- Encloses a spur gear pair in grease and carries its motor, inside a robot's elbow. 200 a year.
- Datum: the elbow's wall at z = 0, on the joint's axis; x points to the motor.
- Wall: faced over 116 mm, with a 70 mm bore and four M4 threads at 41 mm radius, at 60, 135, 225 and 300 degrees.
- Wheel: 40 mm over its teeth, on the axis, z = 2 to 14.
- Pinion: 25.6 mm over its teeth, at x = 31.2, same height.
- Motor: face at z = 24, pilot 29.96 × 4.5 mm, four M3 threads on a 46 mm circle at 45 degrees.
- A fixed-length cable tube, 18 mm across, comes through on the axis and ends at z = 25. It turns slowly, and no grease may pass it.
- The grease is filled after mounting. A cable post with an M4 stud stands at (−30, −13).
- Motor peak torque 1.9 N m.

Gear noise and wear depend on the 31.2 mm between the axes. The case is therefore milled from 6061 plate, with its spigot and the motor's pilot bore cut in one set-up. The spigot is 69.88 mm across and 2 mm long.

A 56 mm room surrounds the wheel. The 30 mm motor bore runs right through, so the pinion passes with 2.2 mm round its teeth. Room and bore overlap, which is where the gears mesh.

The outer end stays 5 mm thick. It holds a 24 mm seat for a lip seal, 3 mm wide, round the cable tube. The motor's screws go in from the gear side, down 19 mm counterbores, because the motor covers the other face. Four through holes take the screws into the wall.

Outside, a 92 mm round and a 44 mm square blend with 9 mm radii, all within the faced seat. An M5 hole into the room takes the grease and then a plug. The post's thread is blind.

The part in CadQuery (millimetres):

```python
"""Gear case."""

from math import cos, radians, sin, tan
import cadquery as cq

PITCH = {2: 0.4, 2.5: 0.45, 3: 0.5, 4: 0.7, 5: 0.8, 6: 1.0, 8: 1.25, 10: 1.5, 12: 1.75}
CLEAR = {2: 2.4, 2.5: 2.9, 3: 3.4, 4: 4.5, 5: 5.5, 6: 6.6, 8: 9, 10: 11, 12: 13.5}
CAP_HEAD = {2: (3.8, 1.5), 2.5: (4.5, 2), 3: (5.5, 2.5), 4: (7, 3), 5: (8.5, 4), 6: (10, 5), 8: (13, 6), 10: (16, 8)}  # ISO 4762: head, key
LEAD_IN = 0.5
PLAY = 0.04


def polar(r, angle):
    return r * cos(radians(angle)), r * sin(radians(angle))


def circle_of(count, d, start=None):
    """Points on a pitch circle, half a step off the x axis unless a start is given."""
    return [polar(d / 2, (180 / count if start is None else start) + k * 360 / count) for k in range(count)]


SIZE_25_WALL_BORE = 70
SIZE_25_TUBE = 18
SPIGOT = 2
TUBE_SEAL = SIZE_25_TUBE, SIZE_25_TUBE + 6, 3  # bore, outside, width

SMALL_FRAME = 42
SMALL_PILOT = 30
SMALL_PCD = 46
ADAPTER = 5
SPUR_MODULE = 0.8
SPUR_PINION = 30
SPUR_WHEEL = 48
SPUR_CENTRES = SPUR_MODULE * (SPUR_PINION + SPUR_WHEEL) / 2
GEAR_CASE_D, GEAR_CASE_H, GEAR_CASE_PILOT = 92, 24, SIZE_25_WALL_BORE - 3 * PLAY
GEAR_CASE_SCREWS = [polar(41, a) for a in (60, 135, 225, 300)]
CLIP_EAR = 7
SMALL_CLIP = 12
ELBOW_POST = (30, -(SMALL_CLIP / 2 + CLIP_EAR))

GEAR_CASE_MOTOR = [(SPUR_CENTRES + x, y) for x, y in circle_of(4, SMALL_PCD)]
GEAR_CASE_DEEP, GEAR_CASE_PLUG, GEAR_CASE_POST = GEAR_CASE_H - ADAPTER, (-8, 21), (-ELBOW_POST[0], ELBOW_POST[1])

# Round gear room and square motor end, blended where they meet
motor_end = (
    cq.Workplane("XY", origin=(SPUR_CENTRES, 0, 0))
    .rect(SMALL_FRAME + 2, SMALL_FRAME + 2)
    .extrude(GEAR_CASE_H)
    .edges("|Z")
    .fillet(5)
)
part = (
    cq.Workplane("XY")
    .circle(GEAR_CASE_D / 2)
    .extrude(GEAR_CASE_H)
    .union(motor_end)
    .edges("|Z")
    .edges("<X")
    .fillet(9)
)

spigot = cq.Workplane("XY").circle(GEAR_CASE_PILOT / 2).extrude(-SPIGOT).faces("<Z").chamfer(LEAD_IN)
part = part.union(spigot)

# Gear room, seat of the tube seal and way out for the tube
room, seal, tube = 56 / 2, TUBE_SEAL[1] / 2, (SIZE_25_TUBE + 1) / 2
seal_end = GEAR_CASE_DEEP + TUBE_SEAL[2]
bore = (
    cq.Workplane("XZ")
    .polyline([
        (0, -SPIGOT),
        (room, -SPIGOT),
        (room, GEAR_CASE_DEEP),
        (seal + LEAD_IN, GEAR_CASE_DEEP),
        (seal, GEAR_CASE_DEEP + LEAD_IN),
        (seal, seal_end),
        (tube, seal_end),
        (tube, GEAR_CASE_H),
        (0, GEAR_CASE_H),
    ])
    .close()
    .revolve(360, (0, 0, 0), (0, 1, 0))
)
part = part.cut(bore)

# Motor pilot, screws and the tapped hole of the plug
part = (
    part.copyWorkplane(cq.Workplane("XY", origin=(0, 0, GEAR_CASE_H)))
    .pushPoints([(SPUR_CENTRES, 0)])
    .hole(SMALL_PILOT)
    .pushPoints(GEAR_CASE_MOTOR)
    .hole(CLEAR[3])
    .pushPoints(GEAR_CASE_SCREWS)
    .hole(CLEAR[4])
    .pushPoints([GEAR_CASE_PLUG])
    .hole(5)
)
heads = (
    cq.Workplane("XY")
    .pushPoints(GEAR_CASE_MOTOR)
    .circle(round(CAP_HEAD[3][0] + 0.7) / 2)
    .extrude(GEAR_CASE_DEEP)
)
part = part.cut(heads)

# Blind tapped hole of the post, with its pilot drill
drill = round(4 - PITCH[4] + 0.01, 1) / 2
drilled = 10 + 3.5 * PITCH[4]
post = (
    cq.Workplane("XZ", origin=(*GEAR_CASE_POST, GEAR_CASE_H))
    .polyline([
        (0, 0),
        (4 / 2, 0),
        (4 / 2, -10),
        (drill, -10),
        (drill, -drilled),
        (0, -drilled - drill * tan(radians(20))),
    ])
    .close()
    .revolve(360, (0, 0, 0), (0, 1, 0))
)
result = part.cut(post)
```
